Behind this door are the servo amplifiers, relays and main switch of a medical machine. It closes the back of the stand and is seldom taken off.

With x from the centreline and z from the floor, the opening runs from the inlet panel's top edge at z = 250 to the roof's lower edge at z = 1,900. Corner posts on both sides have tapped M5 holes at x = ±515, z = 320, 1,080 and 1,840.

The main switch's knob, 40 mm in diameter, sticks out at x = -320, z = 1,110 and must turn with the door closed.

The electrics are cooled by rising air alone. Allow at least 20,000 mm² of opening low down and the same near the top, with no gap that admits a 12 mm finger. Ten a year.

Air and access set this part. It is a flat 2 mm DC01 sheet, laser-cut and powder-coated, 1,060 mm wide and from z = 253 to 1,897, so it keeps 3 mm from panel and roof. Six M5 screws hold it. Round their holes both door and posts are masked from the paint, so that the screws also bond the door to earth: there is 400 V behind it. As it is seldom opened, hinges would add cost for little use.

The vents are slots of 200 x 8 mm, narrow enough to stop a finger. Fifteen lie between z = 400 and 480 and fifteen between 1,720 and 1,800. Each group opens about 15 x 1,600 = 24,000 mm². Placing them low and high gives the warm air a tall column to rise in. The laser cuts them in the same run as the outline.

A 44 mm hole leaves 2 mm round the switch's knob.

The model, in FreeCAD:

```python
"""Rear door."""

import FreeCAD as App
import Part
from FreeCAD import Vector

STAND_HALF = 600
STAND_Y = (1610, 2350)
ROOF_Z = 1900
PANEL_T = 2
PANEL_INSET = 70
PANEL_SCREW_INSET = 85
INLET_H = 250
CLEARANCE = {3: 3.4, 4: 4.5, 5: 5.5, 6: 6.6, 8: 9, 10: 11, 12: 13.5, 16: 17.5, 20: 22}


def oblong(us, vs, radius):
    """A block through the panel's thickness, spanning us in x and vs in z, with rounded corners."""
    box = Part.makeBox(us[1] - us[0], PANEL_T, vs[1] - vs[0], Vector(us[0], STAND_Y[1], vs[0]))
    corners = [e for e in box.Edges if e.BoundBox.YLength > PANEL_T / 2]
    return box.makeFillet(radius, corners)


def about(half, middle=0):
    return middle - half, middle + half


def rod(d, at):
    """A cylinder through the panel's thickness at (x, z)."""
    return Part.makeCylinder(d / 2, PANEL_T, Vector(at[0], STAND_Y[1], at[1]), Vector(0, 1, 0))


def grid(us, vs):
    return [(u, v) for u in us for v in vs]


DOOR_ROWS = (320, 1080, 1840)
SCREW_X = about(STAND_HALF - PANEL_SCREW_INSET)
DOOR_SCREWS = grid(SCREW_X, DOOR_ROWS)
PANEL_UNITS = {"amplifiers": [(-300 + 120 * k, 1650) for k in range(6)], "supply": [(-40, 1110)], "breaker": [(-320, 1110)], "controller": [(260, 1350)], "board": [(270, 1110)],
               "contactors": [(-220, 1110), (-160, 1110), (-330, 1350), (-270, 1350)], "branches": [(90, 1110), (-160, 1350)], "safety": [(50, 1350)], "edge": [(-45, 1350)], "guard": [(120, 1350)]}


def make_rear_door():
    piece = oblong(about(STAND_HALF - PANEL_INSET), (INLET_H + 3, ROOF_Z - 3), 2)
    vents = [oblong(about(100, x), about(4, z + 20 * k), 3) for x in (-260, 0, 260) for z in (400, 1720) for k in range(5)]
    breaker = rod(44, PANEL_UNITS["breaker"][0])
    screws = [rod(CLEARANCE[5], at) for at in DOOR_SCREWS]
    return piece.cut(vents + [breaker] + screws)


result = make_rear_door()
Part.show(result)
```
